A crop-spraying drone stands on two of these, one on each side. Work in the leg's own plane, which leans 6.7° from upright, with y along the drone from the leg's middle and z from the feet's centre line. Both upper ends enter sockets for 28 mm round stock. The socket axes pass y ±174, z 349 and spread 16° outward going down. The ends seat 12 mm below that point, and a 5 mm cross bolt passes 30 mm below it. The ground contacts lie at y ±200. Midway, at z 119, the full tank rests on a rubber saddle 60 mm long, shaped for the same 28 mm. A hard landing puts about 400 N on each foot. It meets mud, stones and pesticide. We build 6,000 a year.

One continuous tube can be strut, foot and brace at once, so there are no joints near the mud. From each socket it runs down and outward, turns under in a wide bend that is the foot, climbs at 45° and crosses level at z 119. The level stretch is 69 mm long, enough for the 60 mm saddle.

All four bends have a radius of 56 mm, twice the diameter, so one bending die does them. The 6061 tube is bent in the softer T4 state over a mandrel, then aged to T6, because hard tube would crack at that radius. After that it is drilled for the cross bolts and powder coated.

The load acts 56 mm from the tube's outermost point. With a wall of 1.5 mm the stress there is 400 × 56 / 785 mm³ = 29 MPa. Even a landing on one foot, with four times the load, stays near 115 MPa.

The model, in build123d:

```python
"""Leg."""

import math
from collections import namedtuple
from functools import cache
from build123d import *

PITCH = {3: 0.5, 4: 0.7, 5: 0.8, 6: 1, 10: 1}
FRAME_Z = 361
LEG_D, LEG_WALL, LEG_BEND = 28, 1.5, 56
FOOT_Y = 200
LEG_LEAN = 6.7
LEG_SPLAY = 16
LEG_RISE = 45
ARCH_H = 119
LEG_STOP = 12
LEG_BOLT_Z = 30
X = Vector(1, 0, 0)
SIDES = (1, -1)
CUT = Mode.SUBTRACT
Bore = namedtuple("Bore", "at along d depth kind", defaults=["drill"])  # kind: drill, tap, ream or seat (flat-bottomed)


def sin(angle):
    return math.sin(math.radians(angle))


def cos(angle):
    return math.cos(math.radians(angle))


def tan(angle):
    return math.tan(math.radians(angle))


def polar(r, angle, centre=(0, 0)):
    return centre[0] + r * cos(angle), centre[1] + r * sin(angle)


def drill_size(hole):
    """Diameter and full depth of the drill that starts a hole."""
    if hole.kind == "tap":
        return hole.d - PITCH[hole.d], hole.depth + 2 * PITCH[hole.d]
    return (hole.d - 0.25 if hole.d > 13 else round(hole.d - 0.2, 1), hole.depth + 1) if hole.kind == "ream" else (hole.d, hole.depth)


def drill(holes):
    for kind in ("seat", "drill", "ream", "tap"):
        tools = []
        for hole in (h for h in holes if h.kind == kind):
            d, deep = drill_size(hole)
            profile = [(0, 0), (hole.d / 2, 0), (hole.d / 2, hole.depth)]
            profile += [(d / 2, hole.depth), (d / 2, deep)] if d < hole.d else []
            profile += [(0, deep + (0 if kind == "seat" else 0.3 * d))]
            tools.append(Plane(Vector(hole.at), z_dir=hole.along) * Solid.revolve(Face(Wire.make_polygon([(r, 0, z) for r, z in profile])), 360, Axis.Z))
        if tools:
            add(tools, mode=CUT)


LEG_TOP = (FRAME_Z - LEG_D / 2) / cos(LEG_LEAN)  # from the feet's centre line to the point that the socket axes pass, in the leg's plane
LEG_KNEE = polar(LEG_BEND, LEG_SPLAY, (FOOT_Y, LEG_BEND))
LEG_TOP_Y = LEG_KNEE[0] - (LEG_TOP - LEG_KNEE[1]) * tan(LEG_SPLAY)
LEG_FOOT_END = polar(LEG_BEND, -90 - LEG_RISE, (FOOT_Y, LEG_BEND))
LEG_RISER = (ARCH_H - LEG_BEND * (1 - cos(LEG_RISE)) - LEG_FOOT_END[1]) / sin(LEG_RISE)
LEG_ARCH = LEG_FOOT_END[0] - LEG_RISER * cos(LEG_RISE) - LEG_BEND * sin(LEG_RISE)  # half of the level stretch
LEG_END = polar(LEG_STOP, LEG_SPLAY - 90, (LEG_TOP_Y, LEG_TOP))
LEG_BOLT = polar(LEG_BOLT_Z, LEG_SPLAY - 90, (LEG_TOP_Y, LEG_TOP))
LEG_HOLES = [Bore((s * LEG_D / 2, end * LEG_BOLT[0], LEG_BOLT[1]), -s * X, 5.2, 4) for end in SIDES for s in SIDES]


@cache
def make_leg():
    with BuildPart() as leg:
        with BuildLine(Plane.YZ) as path:
            shoulder = polar(LEG_RISER, 180 - LEG_RISE, LEG_FOOT_END)
            Line(LEG_END, LEG_KNEE)
            ThreePointArc(LEG_KNEE, (FOOT_Y, 0), LEG_FOOT_END)
            Line(LEG_FOOT_END, shoulder)
            RadiusArc(shoulder, (LEG_ARCH, ARCH_H), -LEG_BEND)
            mirror(about=Plane.XZ)
            Line((LEG_ARCH, ARCH_H), (-LEG_ARCH, ARCH_H))
        with BuildSketch(Plane((0, *LEG_END), x_dir=X, z_dir=(0, *polar(1, LEG_SPLAY - 90)))):
            Circle(LEG_D / 2)
            Circle(LEG_D / 2 - LEG_WALL, mode=CUT)
        sweep(path=Wire(path.line.edges()))
        drill(LEG_HOLES)
    return leg.part


result = make_leg()
```
